This bracket joins the left wheel's motor, bearings and tilting suspension in an indoor robot. Datum: the axle line, with x outboard from the motor's mounting face; sizes in mm.

- Motor: inboard of x = 0, boss 12; M3 threads 7.75 ahead and behind, 6.4 above and 20.4 below.
- Bearing housing: flange seat at x = 37, spigot 26, M4 screws 19.5 ahead and behind. A coupling 20 across turns between.
- Suspension plate: its rear face is 50 ahead; M4 screws at x = 11 and 26, 17 below.
- Pivot: 34 ahead, 27 below; shoulder screw 8 × 35 with M6 end, head outboard, through a block 32.4 long.
- Chassis underside: 19.5 above, out to x = 33. The bracket must meet it at 8 to 9° nose down.
- Loads: 33 N at the tyre (x = 70), 52 N at the pivot, 2.2 N m wheel torque.
- 2,000 a year.

Motor, bearings and pivot must stay in line, so one channel carries all three: an inner leg for the motor, an outer leg for the housing and a web against the suspension plate. Laser-cut and bent S355 sheet needs no press tool at 2,000 a year.

The legs stand 33 mm apart inside, which leaves 0.6 mm for the pivot block. The loads are slight. Even if one eye took all 52 N, its two sides of 3.9 × 2 mm would see 3.3 MPa. The 2 mm sheet also holds pressed M4 nuts for the housing and the web.

The pivot lies at the channel's lower edge, so 16 mm eyes extend both legs there. The upper rear corner of the inner leg, 11 mm above the axle and 27 behind, reaches the chassis at 8.4°.

Holes of 10 mm in the inner leg let the nut press reach the outer one. Two 7 mm holes in the outer leg let a screwdriver reach the lower motor screws.

CAD program (OpenSCAD, mm):

```openscad
// Left wheel bracket.

$fn = 96;

PLATE = 2;
BEND = 2;
M3_CLEAR = 3.4;
M4_PRESS = 5.4;
// holes by which the nut press and a screwdriver reach the far leg of a channel
PUNCH_WAY = 10;
DRIVER_WAY = 7;
WHEEL_Y = -126;
WHEEL_R = 75;
// the rocker with both wheels and the front castor tilts here, so low that their thrust doesn't rear it
PIVOT_Y = -160;
PIVOT_Z = 48;
WHEEL_MOTOR_X = 77;
LEG_OUT = 112;
HOUSING_HOLES = 19.5;
HOUSING_PILOT = 26;
// 37 mm gearmotor: offset of its shaft, circle of its screws, hole for its boss
MOTOR_OFF = 7;
MOTOR_PCD = 31;
MOTOR_BOSS = 12.3;
BRACKET_X = 99;
WHEEL_BOLTS = [[88, 58], [103, 58]];
MIDDLE = [[0, 0]];
ROCKER_FACE = -176;
OUTER_LEG = LEG_OUT - BRACKET_X;
WHEEL_CHANNEL = [-27, 11, 27];  // lower, upper and rear edge
PIVOT_SCREW = [8, 35, 6, 11];  // ISO 7379 shoulder and thread, each with its length
eps = 0.01;

function both(x, y) = [[x, y], [-x, y]];

function on_circle(radius, angles) = [for (a = angles) radius * [cos(a), sin(a)]];

// Screws of a 37 mm gearmotor from its shaft: toward the gearbox's middle, and across.
function motor_screws(angles) = [for (p = on_circle(MOTOR_PCD / 2, angles)) [MOTOR_OFF + p[0], p[1]]];

WHEEL_MOTOR_SCREWS = motor_screws([30, -30, 150, -150]);

web = ROCKER_FACE - WHEEL_Y;
pivot = [[PIVOT_Y - WHEEL_Y, PIVOT_Z - WHEEL_R]];
screws = [for (p = WHEEL_MOTOR_SCREWS) [p[1], -p[0]]];
motor_leg = WHEEL_MOTOR_X - BRACKET_X;

// Circles of diameter d at places.
module circles(d, places) {
    for (p = places) translate(p) circle(d = d);
}

// A rectangle from low to high whose two front corners are rounded.
module trough(low, high, r) {
    hull() {
        for (x = [low[0] + r, high[0] - r]) translate([x, low[1] + r]) circle(r);
        translate([low[0], high[1] - 1]) square([high[0] - low[0], 1]);
    }
}

// The channel of a drive bracket: x outward, y rearward from the axis, z up.
module drive_channel(low, high, reach) {
    translate([0, 0, low]) linear_extrude(high - low) difference() {
        trough([motor_leg, web], [OUTER_LEG + PLATE, reach], BEND + PLATE);
        trough([motor_leg + PLATE, web + PLATE], [OUTER_LEG, reach + 1], BEND);
    }
}

// Extrudes a sketch of y and z through the leg whose inboard face lies at x.
module on_leg(x, over = 0) {
    translate([x - over, 0, 0]) rotate([90, 0, 90]) linear_extrude(PLATE + 2 * over) children();
}

// y rearward and z up from the axle; x outward, with x = 0 lying 22 outboard of the motor's mounting face.
// The inner leg's upper edge stops the rocker against the chassis.
module left_wheel_bracket() {
    difference() {
        union() {
            drive_channel(WHEEL_CHANNEL[0], WHEEL_CHANNEL[1], WHEEL_CHANNEL[2]);
            on_leg(OUTER_LEG) circle(HOUSING_HOLES + 2);
            // eyes round the pivot
            for (leg = [motor_leg, OUTER_LEG]) on_leg(leg) circles(2 * PIVOT_SCREW[0], pivot);
        }
        on_leg(motor_leg, eps) {
            circles(MOTOR_BOSS, MIDDLE);
            circles(M3_CLEAR, screws);
            circles(PUNCH_WAY, both(HOUSING_HOLES, 0));
            circles(PIVOT_SCREW[2] + 0.2, pivot);
        }
        on_leg(OUTER_LEG, eps) {
            circles(HOUSING_PILOT + 0.2, MIDDLE);
            circles(M4_PRESS, both(HOUSING_HOLES, 0));
            circles(DRIVER_WAY, [screws[0], screws[1]]);
            circles(PIVOT_SCREW[0] + 0.2, pivot);
        }
        for (p = WHEEL_BOLTS)
            translate([p[0] - BRACKET_X, web - eps, p[1] - WHEEL_R])
                rotate([-90, 0, 0]) cylinder(d = M4_PRESS, h = PLATE + 2 * eps);
    }
}

left_wheel_bracket();
```
